Each wheel of a 137 kg robot turns in a housing bolted to an upright steel plate. Distances are from the plate's outer face, outward positive, on the axle's line.

- Bearings 25 × 52 × 15 mm, at -11 to +4 and +49 to +64 mm, with loose spacers between them. A circlip for a 52 mm bore holds the inner one.
- Shaft seal 30 × 42 × 7 mm, at +66 to +73 mm. The turning hub begins at +77 mm.
- The gearbox's carrier offers an 82 mm bore from -1 mm inward; the axle must line up with it.
- Four M8 threads on a 106 mm circle lie behind the plate. Body sheet surrounds the housing with a 124 mm opening.
- Wheel plane at +87 mm, tyre radius 200 mm. Worst load at the ground: 670 N up and 540 N sideways.
- Spray and road salt; the housing may reach 50 °C.
- 400 a year.

Both bearings, the seal and the gearbox must share one axis, so all these seats are turned in one chucking from 6061 bar. A spigot of 81.94 mm enters the carrier's bore and centres the axle on the gearbox.

The bearings go in from the inner end, against one shoulder at +64 mm, and the circlip's groove closes the row. One straight bore therefore serves both. It is 51.98 mm, 0.02 tight. Aluminium outgrows the steel rings by about 0.011 mm per metre and degree, so the grip on a ring of the full 52 mm lasts for 0.02 / (52 × 0.000011) = 35 degrees of warming, to 55 °C. But a bearing may measure 0.013 mm less. Its grip of 0.007 mm ends after 12 degrees, at 32 °C, and at 50 °C it is 0.01 mm loose. The outer rings don't turn, and for such rings the usual H7 bore leaves up to 0.043 mm, so this is allowable; the shoulder and the circlip still hold the row endways.

The sideways load dominates: the outer bearing carries (540 × 200 + 670 × 90.5) / 60 = 2.8 kN, against a static rating of 7.8. An 8 mm wall round the bearings keeps bending at the flange near 6 MPa. The flange is 122 mm across and 10 mm thick, and the body ends 4 mm short of the hub.

CAD program (build123d, mm):

```python
"""Bearing housing. Both bearings go in from the inner end, against one shoulder; the seal goes in from the outer end.

z runs outward from the housing's inner end, which lies 16 mm inside the plate's outer face.
HOUSING_END and the names that end in _Y are measured from the robot's middle plane; the plate's outer face is at FRAME_Y.
"""

import math
from build123d import *

FRAME_Y = 213
CLEAR = {2: 2.4, 3: 3.4, 4: 4.5, 5: 5.5, 6: 6.6, 8: 9, 10: 11}
FLANGE_D, FLANGE_T, BOLT_CIRCLE, SPIGOT_D = 122, 10, 106, 82
AXLE_BEARING_D = 52
AXLE_BEARING_W = 15
BEARING_GAP = 45
HOUSING_Y, HOUSING_END, HOUSING_D, TIGHT = 197, 286, 68, 0.02  # the bearings' bores in aluminium are tight by so much
INNER_BEARING_Y = 202
OUTER_BEARING_Y = INNER_BEARING_Y + AXLE_BEARING_W + BEARING_GAP
COLLAR_Y = OUTER_BEARING_Y + AXLE_BEARING_W
SEAL_D = 42
CIRCLIP_D, CIRCLIP_GROOVE = 55, 2.15  # groove to DIN 472


def ring(circle, count=4, start=45):
    """Evenly spaced points on a bolt circle."""
    turns = [math.radians(start + 360 * k / count) for k in range(count)]
    return [(circle / 2 * math.cos(a), circle / 2 * math.sin(a)) for a in turns]


def half_section(*corners):
    """Half the section of a round piece, from corners (radius, z) or (radius, z, chamfer)."""
    points = []
    for k, corner in enumerate(corners):
        here = Vector(*corner[:2])
        if len(corner) == 2:
            points.append(here)
            continue
        for other in (corners[k - 1], corners[(k + 1) % len(corners)]):
            points.append(here + (Vector(*other[:2]) - here).normalized() * corner[2])
    return Plane.XZ * Face(Wire.make_polygon(points))


flange, end = FRAME_Y - HOUSING_Y, HOUSING_END - HOUSING_Y
bore, shoulder, groove = (AXLE_BEARING_D - TIGHT) / 2, COLLAR_Y - HOUSING_Y, INNER_BEARING_Y - HOUSING_Y
with BuildPart() as housing:
    revolve(half_section(
        (bore, 0, 0.5), (SPIGOT_D / 2 - 0.03, 0, 1), (SPIGOT_D / 2 - 0.03, flange), (FLANGE_D / 2, flange, 0.5),
        (FLANGE_D / 2, flange + FLANGE_T, 1), (HOUSING_D / 2, flange + FLANGE_T, 2), (HOUSING_D / 2, end, 3),
        (SEAL_D / 2, end, 0.5), (SEAL_D / 2, shoulder), (bore, shoulder), (bore, groove), (CIRCLIP_D / 2, groove),
        (CIRCLIP_D / 2, groove - CIRCLIP_GROOVE), (bore, groove - CIRCLIP_GROOVE)), Axis.Z)
    with Locations(ring(BOLT_CIRCLE)):
        Hole(CLEAR[8] / 2)

result = housing.part
```
